Behind a toy quadcopter's nose, the circuit board and power switch need a cover. In mm: x from the middle, y rearward from the arms, z from the floor.

- It stands on a deck at z 103 that ends at y 57.
- In front it continues the nose's hood at y -3: half width 20.3, top about z 126.4.
- Plugs reach z 115.3 from y 4 to 15, out to x ±14.5. Their wires loop up to z 120.6 near y 5, within x ±13.5.
- The deck has clearance holes for 1.7 screws from below at (±9.5, 44), and slots 2.0 x 1.2 at (±17.7, 14).
- The switch, 8.6 x 4.4 and 4.5 high, lies loose in a pocket 2.5 deep on the deck at (0, 44) and is pushed from below. Its pins stand 3 higher along its middle.
- A light strip in the crown has a plug 2.5 wide, from y 37 to 43.5, pressed in from above.
- Turned over, the craft lies on its rotor hubs, 20 higher, so only hands load the cover.
- 50,000 a year.

With only hands to bear, the cover can be a thin skin: polypropylene, 0.8 mm, injection moulded. An arched section keeps it stiff and leaves room over the plugs. It falls and narrows toward the tail, where a dome closes it.

Two screws near the tail and two tabs near the front hold it. The tabs drop 2 mm into the deck's slots and keep the long sides from spreading, so no screws are needed there. The screw bosses hang from the roof and are cored 12 mm deep, though the screws need only 6. With 6 mm cores, over 6 mm of each boss would be solid, 3.6 mm thick on a 0.8 mm skin, and would draw a dimple into the roof's outside. The deeper core leaves a little over 1 mm of roof over the pin at the thinnest. The boss's wall is still 1.2 mm thick where it meets the roof, and may show there as a faint ring. The core's upper half tapers by 0.6 degrees, which helps the long pin to draw out.

A small rib comes down to 0.2 mm above the switch. It holds the switch against the finger's push, which saves the switch its own screws. A collar under the crown gives the light strip's plug a deeper grip than the bare skin would. The front rim leans back by 0.6 degrees, so that core and cavity can shut on each other there.

CAD program (CadQuery, mm):

```python
"""Top shell."""

import math
import cadquery as cq

SKIN = 0.8
FINE_DRAFT = 0.6  # ribs, bosses, bores and long walls
LEAD_IN = 0.3
PILOT_D = 1.35
PILOT_L = 6
BOSS_CORE_L = 12  # nearly to the roof, which a solid boss would dimple
BOSS_D = 3.6
CROWN_Z = 126.2
HOOD_END = -3
DECK_Z = 103
SHELL_END, SHELL_TAIL = 57, 13
SHELL_ROWS = [(HOOD_END + 0.05, 20.2, 126.3), (12, 19.9, 125.4), (28, 19.2, 122.2), (41, 18.2, 118.6), (SHELL_END, 16.2, 113.5)]  # y, half width, top
SHELL_FULLNESS = 2.8
TAIL_PLUG_W = 2.4
TAIL_PLUG_YS = (37, 43.5)
TAIL_PLUG_Z = 115
SHELL_SCREW_X, SHELL_SCREW_Y, SHELL_TAB_X, SHELL_TAB_Y, SHELL_TAB_W = 9.5, 44, 17.7, 14, 1.8
SWITCH_H = 4.5
UP = (0, 0, 1)
DOWN = (0, 0, -1)
SIDES = (1, -1)


def sin(degrees):
    return math.sin(math.radians(degrees))


def cos(degrees):
    return math.cos(math.radians(degrees))


def tan(degrees):
    return math.tan(math.radians(degrees))


def rib(x0, x1, y0, y1, top, length):
    """A rectangular rib hanging from its top and narrowing downwards."""
    plane = cq.Plane(((x0 + x1) / 2, (y0 + y1) / 2, top), (1, 0, 0), DOWN)
    return cq.Workplane(plane).rect(abs(x1 - x0), abs(y1 - y0)).extrude(length, taper=FINE_DRAFT)


def pilot(at):
    """A hole with a lead-in at its mouth."""
    r = PILOT_D / 2
    core_r = r - (BOSS_CORE_L - PILOT_L) * tan(FINE_DRAFT)  # cores the boss above the screw
    return (
        cq.Workplane("XZ", origin=at)
        .polyline([(0, 0), (r + LEAD_IN / 2, 0), (r, LEAD_IN), (r, PILOT_L), (core_r, BOSS_CORE_L), (0, BOSS_CORE_L)])
        .close()
        .revolve(360, (0, 0, 0), (0, 1, 0))
    )


def shell_section(y, half, top, base):
    """An arch across the body: a superellipse that leans in from its feet."""
    high = top - base
    lean = min(tan(1.5) * high, 0.6 * half)
    turns = [k * math.pi / 400 for k in range(401)]
    rises = [abs(math.sin(t)) ** (2 / SHELL_FULLNESS) if 0 < k < 400 else 0 for k, t in enumerate(turns)]
    fine = [
        cq.Vector((half - lean * r) * math.copysign(abs(math.cos(t)) ** (2 / SHELL_FULLNESS), math.cos(t)), y, base + high * r)
        for t, r in zip(turns, rises)
    ]
    run = [0]
    for a, b in zip(fine, fine[1:]):
        run.append(run[-1] + (b - a).Length)
    points = [fine[0]]
    i = 0
    for k in range(1, 12):
        s = run[-1] * k / 12
        while run[i + 1] <= s:
            i += 1
        points.append(fine[i] + (fine[i + 1] - fine[i]) * ((s - run[i]) / (run[i + 1] - run[i])))
    points.append(fine[-1])
    ways = [cq.Vector(-lean, 0, way * high).normalized() * (run[-1] / 12) for way in SIDES]
    arch = cq.Edge.makeSpline(points, tangents=ways, parameters=[float(k) for k in range(13)], scale=False)
    return cq.Wire.assembleEdges([arch, cq.Edge.makeLine(fine[-1], fine[0])])


def shell_skin(inset=0):
    """The top shell's arch along its rows, closed by a dome at the tail; with inset, the room, open in front and below."""
    guide = cq.Edge.makeSpline([cq.Vector(half, y, top) for y, half, top in SHELL_ROWS])
    start, dome = SHELL_ROWS[0][0] - inset, SHELL_END - SHELL_TAIL
    stations = [(start + (dome - start) * k / 8, 1) for k in range(8)]
    stations += [(dome + (SHELL_TAIL - inset) * sin(a), cos(a)) for a in range(0, 81, 10)]
    sections = []
    for y, size in stations:
        half, _, top = guide.positionAt(max((y - SHELL_ROWS[0][0]) / (SHELL_END - SHELL_ROWS[0][0]), 0)).toTuple()
        sections.append(shell_section(y, (half - inset * 1.08) * size, DECK_Z + (top - DECK_Z - inset * 1.08) * size, DECK_Z - inset / 2))
    return cq.Workplane(obj=cq.Solid.makeLoft(sections))


def shell_front():
    """The shell's front rim leans back with the mould's draft."""
    y = SHELL_ROWS[0][0]
    return (
        cq.Workplane("YZ", origin=(-30, 0, 0))
        .polyline([(y - 5, DECK_Z - 1), (y, DECK_Z - 1), (y + 30 * tan(FINE_DRAFT), DECK_Z + 29), (y - 5, DECK_Z + 29)])
        .close()
        .extrude(60)
    )


def tail_plug(grow=0, z=TAIL_PLUG_Z):
    """Stands on the centre line, from z up through the shell's crown."""
    width = TAIL_PLUG_W + 2 * grow
    length = TAIL_PLUG_YS[1] - TAIL_PLUG_YS[0] + 2 * grow
    oblong = cq.Sketch().rect(width, length).vertices().fillet(width / 2 - 0.2)
    return (
        cq.Workplane("XY", origin=(0, sum(TAIL_PLUG_YS) / 2, z))
        .placeSketch(oblong)
        .extrude(CROWN_Z - z, taper=-FINE_DRAFT)
    )


seat_z = DECK_Z + SWITCH_H + 0.2
inside = rib(-3, 3, SHELL_SCREW_Y + 1.1, SHELL_SCREW_Y + 2.2, seat_z + 15, 15)  # holds the switch down
for side in SIDES:
    boss_r = (BOSS_D - 0.2) / 2
    boss = cq.Solid.makeCone(
        boss_r, boss_r + 25 * tan(FINE_DRAFT), 25,
        cq.Vector(side * SHELL_SCREW_X, SHELL_SCREW_Y, DECK_Z), cq.Vector(*UP),
    )
    inside = inside.union(cq.Workplane(obj=boss))
    inside = inside.union(
        rib(side * (SHELL_TAB_X - SHELL_TAB_W / 2 - 0.2), side * 25, SHELL_TAB_Y - 0.7, SHELL_TAB_Y + 0.7, DECK_Z + 20, 20)
    )
inside = inside.union(tail_plug(SKIN, TAIL_PLUG_Z + 0.3))
inside = inside.intersect(shell_skin(SKIN / 2))

shell = shell_skin().cut(shell_skin(SKIN)).cut(shell_front())
shell = shell.union(inside).cut(tail_plug())
for side in SIDES:
    tab = cq.Workplane("XY", origin=(side * SHELL_TAB_X, SHELL_TAB_Y, DECK_Z - 2)).box(
        SHELL_TAB_W, SKIN, 2.5, centered=(True, True, False)
    )
    shell = shell.union(tab).cut(pilot((side * SHELL_SCREW_X, SHELL_SCREW_Y, DECK_Z)))

result = shell
```
